This rod carries the push of an air piston through a bellows to a crank link in vacuum.

Zero is the inner face of the bellows' end disc, which is 3 mm thick with a 10 mm hole; the rod must locate it and be welded to it. Plus is toward the piston.

- Minus 43.0: centre of a 5 mm cross pin. It carries a link 3 mm thick with an eye of 4.5 mm radius, swinging about 6° each way.
- Minus 32 to minus 24: guide bush, 12.0 mm bore, with the rod pushed in. Drawn out, the rod stands 16.4 mm further toward plus, and the cross pin lies inside the bush.
- Up to plus 45: two O-rings, 10 x 2, in 13.3 mm grooves. They are pushed over this end.
- Plus 47 to 61: the piston's M8 thread, adjustable along the rod, then a 4 mm locknut. Nothing may pass plus 67.5.

Load: 1,660 N push, 1,610 N pull, stroke 16.4 mm. 400 a year.

One end slides dry in a bush and the other carries rubber seals, so I turn the rod from 17-4PH and grind both diameters. It is 11.95 mm in the bush and 9.95 mm beyond zero. The step between them is the shoulder that locates the bellows' disc.

The last 2 mm before plus 45 taper to 8.8 mm, about 16° a side. An O-ring in its groove stands in to 9.3 mm, so it rides up the taper and is not cut.

Next come a thread relief, 6.2 mm in diameter and 2.5 long, and M8 to plus 66.5, which leaves room for piston, locknut and adjustment. The relief is the thinnest round section: 1,660 N over 30.2 mm² is 55 MPa.

The other end has a slot 3.2 mm wide and 9.5 deep. It gives the link 0.1 mm each side and runs 5 mm past the pin's centre, clear of the eye. The cross hole is 4.97 mm, so the pin is held by its press fit.

CAD program (build123d, mm):

```python
"""Shaft."""

from math import asin, cos, degrees, radians, sqrt
from build123d import *

MOUTH_X = 103
BODY_FLANGE_T = 13
BONNET_T = 12
BONNET_X = MOUTH_X + BODY_FLANGE_T
NECK_X = BONNET_X + BONNET_T
OFFSET = 23
RING_L = 7
BELLOWS_L = 23
STROKE = 16.4
LEAD_L = 2
RUN = 0.05
END_PLAY = 0.2
TIGHT = 0.03
CRANK_L = 64.5
CRANK_ARM = 13.5
LINK_L = 37.5
LINK_T = 3
OVER_CENTRE = 5
EYE_R = 4.5
PIVOT_Z = 35
WRIST_X = 12.5
PIN_D, SHAFT_LINK_L = 5, 15
CHEEK = (LINK_T + END_PLAY) / 2
SPAN = sqrt(CRANK_L**2 + LINK_L**2 + 2 * CRANK_L * LINK_L * cos(radians(OVER_CENTRE)))
PIVOT_X = WRIST_X + sqrt(SPAN**2 - PIVOT_Z**2)
SWING = 2 * degrees(asin(STROKE / 2 / CRANK_ARM))
YOKE_X, YOKE_Z = PIVOT_X - STROKE / 2, PIVOT_Z - CRANK_ARM * cos(radians(SWING / 2))
SHAFT_LINK_ANGLE = degrees(asin((OFFSET - YOKE_Z) / SHAFT_LINK_L))
CLEVIS_X = YOKE_X + SHAFT_LINK_L * cos(radians(SHAFT_LINK_ANGLE))
SHAFT_D, ROD_D, ROD_L, ROD_LEAD_D, CLEVIS_DEPTH = 12, 10, 45, 8.8, 9.5
NUT_D = 8
RELIEF_D = 6.2
RELIEF_W = 2.5
SHAFT_TIP = 66.5
SHAFT_X = NECK_X + RING_L + BELLOWS_L
SHAFT_L = round(SHAFT_X - CLEVIS_X + EYE_R, 1)
UP, DOWN = (Align.CENTER, Align.CENTER, Align.MIN), (Align.CENTER, Align.CENTER, Align.MAX)


def half_section(*points):
    """The sketch of a turned piece, from diameters and heights."""
    with BuildSketch(Plane.XZ) as sketch:
        Polygon(*[(d / 2, z) for d, z in points], align=None)
    return sketch.sketch


def groove_section(start, width, floor, mouth):
    return half_section((floor, start), (mouth, start), (mouth, start + width), (floor, start + width))


with BuildPart() as shaft:
    Cylinder((SHAFT_D - RUN) / 2, SHAFT_L, align=DOWN)
    revolve(half_section((0, 0), (ROD_D - RUN, 0), (ROD_D - RUN, ROD_L - LEAD_L), (ROD_LEAD_D, ROD_L), (0, ROD_L)))
    Cylinder(NUT_D / 2, SHAFT_TIP, align=UP)
    ends = shaft.edges().sort_by(Axis.Z)
    chamfer([ends[0], ends[-1]], 0.8)
    revolve(groove_section(ROD_L, RELIEF_W, RELIEF_D, SHAFT_D), mode=Mode.SUBTRACT)
    with Locations((0, 0, -SHAFT_L)):
        Box(2 * CHEEK, SHAFT_D, CLEVIS_DEPTH, align=UP, mode=Mode.SUBTRACT)
    with Locations(Location((0, 0, CLEVIS_X - SHAFT_X), (0, 90, 0))):
        Hole((PIN_D - TIGHT) / 2)

result = shaft.part
```
